A robot's deck, 70 kg, is lifted off by four flat lugs that swing out from under its edge. Each lug needs a fixed point to turn on, and that is your part.

Datum: the lug's upper face, on its pivot axis.

- The deck plate's underside is 48.5 mm above.
- The lug is 5 mm thick. It hangs on a shoulder screw from below: shoulder 8 mm across and 8 long, thread M6 x 9. A wave washer under the lug needs 0.7 mm.
- The screw must be tight while the lug still turns by hand.
- A thin cover sheet surrounds the part near its lower end, with a 21 mm hole.

The hook pulls up to 350 N at 62 mm from the axis, if only two diagonal lugs bear, and the lug levers on the deck's rim at 37 mm. That draws your part down with about 240 N. 600 a year.

The force is small; what matters is the screw's seat. The post is turned from 20 mm S235 bar, 48.5 long, and welded to the deck plate by its foot. In the cover's 21 mm hole it has 0.5 mm all round.

The free end has an 8.1 mm counterbore, 2.3 deep. The screw's shoulder stands on its floor, so 8 - 2.3 = 5.7 mm stays free: 5 for the lug and 0.7 for the washer. The screw can then be tightened fully, and the washer alone sets how stiffly the lug turns. The counterbore also takes side forces on the shoulder and keeps them off the thread.

The M6 thread runs to 14 mm from the end. The screw reaches 11.3, so it never bottoms. The free end has a 0.5 mm chamfer.

The part in OpenSCAD (millimetres):

```openscad
// Lug post, drawn upside down: its free end, which meets the lug's upper face, is at z = 0, and its foot on the deck plate at z = -48.5.

$fn = 96;

RIM_Z = 222;
DECK_TOP = 275;
PITCH = 1;  // M6
EDGE = 0.5;  // lead-in on turned corners
SHOULDER_D = 8;
SHOULDER_THREAD = 6;
LUG_SCREW_SHOULDER = 8;  // length of shoulder: ISO 7379 and DIN 923
DECK_T = 5;
DECK_Z = DECK_TOP - DECK_T;
LIFT_POST_D = 20;
LIFT_T = 5;
LIFT_GAP = 0.7;
LIFT_Z = RIM_Z - 0.5;
LIFT_THREAD = 14;
LIFT_SINK = LUG_SCREW_SHOULDER - LIFT_T - LIFT_GAP;
eps = 0.01;

// A hole down from z = 0.
module bore(d, depth) {
    translate([0, 0, -depth])
        cylinder(d = d, h = depth + eps);
}

// A blind thread down from z = 0, drilled three pitches deeper.
module tapped(d, depth) {
    bore(d, depth);
    bore(d - PITCH, depth + 3 * PITCH);
}

// A round post that is welded on by its foot.
module stud(d, length) {
    rotate_extrude()
        polygon([
            [0, -length],
            [d / 2, -length],
            [d / 2, -EDGE],
            [d / 2 - EDGE, 0],
            [0, 0]
        ]);
}

module lug_post() {
    difference() {
        stud(LIFT_POST_D, DECK_Z - LIFT_Z);
        tapped(SHOULDER_THREAD, LIFT_THREAD);
        bore(SHOULDER_D + 0.1, LIFT_SINK);
    }
}

lug_post();
```
